The bell joins the magnet ring of a drone's outrunner motor to its shaft and propeller, at up to 4,800 rpm with 5.2 N m of torque and 150 N of thrust. Depths count down from the underside of the shaft's 32 mm flange: below that the shaft is 15.03 mm across for a press fit, four M3 screws on a 24 mm circle come down through the flange from the propeller, and the magnet ring, 89 mm outside and 86 mm inside, starts at 3.5 mm, and the magnets in it, 81.6 mm inside, start at 8.5 mm. The fixed coils, 77 mm across, reach up to 6 mm, and the stator, 81 mm across, and its carrier reach up to 8.5 mm; cooling air must enter here, and pesticide mist comes with it. We build 1,800 a year.

Everything here must run true to the shaft, so I turn the bell from 6061, then mill the vents, and anodise it.

A central boss gives the shaft a 15 mm bore 7.5 mm long, and the four M3 threads run through it, so the screws clamp the flange to the bell and carry torque as well. The boss ends 1 mm above the stator's carrier.

From there a web spreads outward, 3 mm thick at the rim and thicker toward the boss. Its underside clears the coils by 1 mm. A short skirt, 86.07 mm outside and 81 mm inside, enters the magnet ring by 4 mm. The light press and retaining compound hold the ring, and since aluminium expands more than steel, the grip grows as the motor warms.

Ten 12 mm vents at 31 mm radius admit air over the coils. Between them stay spokes of about 7 mm.

CAD program (CadQuery, mm):

```python
"""Motor bell. Z points up along the shaft, and the underside of the shaft's flange lies on z = 54."""

import cadquery as cq

MOTOR_D = 89
RING_BORE = 86
RING_TOP = 50.5
BELL_UNDER, BELL_RIM, BELL_TOP, BELL_BOSS_Z, BELL_BOSS_D = 49, 52, 54, 46.5, 32
BELL_SKIRT_BORE, RING_PRESS = 81, 0.07  # the ring is pressed on 4 deep with retaining compound, and grips harder as the bell warms
VENTS, VENT_D, VENT_R = 10, 12, 31  # air goes in at the bell, through the slots, and is flung out under the ring
SHAFT_SEAT = 15
HOLDER_PCD = 24

BELL_TOP_PROFILE = [(BELL_BOSS_D / 2 + 1, BELL_TOP), (BELL_BOSS_D / 2 + 6, BELL_RIM + 0.5), (MOTOR_D / 2 - 0.8, BELL_RIM), (MOTOR_D / 2, BELL_RIM - 0.8)]
BELL_SKIRT_PROFILE = [((RING_BORE + RING_PRESS) / 2 - 0.3, BELL_BOSS_Z), ((RING_BORE + RING_PRESS) / 2, BELL_BOSS_Z + 0.3), ((RING_BORE + RING_PRESS) / 2, RING_TOP), (MOTOR_D / 2, RING_TOP)]
BELL_HOLLOW = [(BELL_SKIRT_BORE / 2, BELL_BOSS_Z), (BELL_SKIRT_BORE / 2, BELL_UNDER), (BELL_BOSS_D / 2, BELL_UNDER), (BELL_BOSS_D / 2, BELL_BOSS_Z)]
BELL_MOUTH = [(SHAFT_SEAT / 2 + 0.7, BELL_TOP), (SHAFT_SEAT / 2, BELL_TOP - 0.7)]

bell = (
    cq.Workplane("XZ")
    .polyline([*BELL_MOUTH[::-1], *BELL_TOP_PROFILE, *BELL_SKIRT_PROFILE[::-1], *BELL_HOLLOW, (SHAFT_SEAT / 2, BELL_BOSS_Z)])
    .close()
    .revolve(360, (0, 0), (0, 1))
    .faces(">Z")
    .workplane(origin=(0, 0, BELL_TOP))
    .polarArray(VENT_R, 0, 360, VENTS)
    .hole(VENT_D)
    .faces(">Z")
    .workplane(origin=(0, 0, BELL_TOP))
    .polarArray(HOLDER_PCD / 2, 45, 360, 4)
    .hole(3)
)

result = bell
```
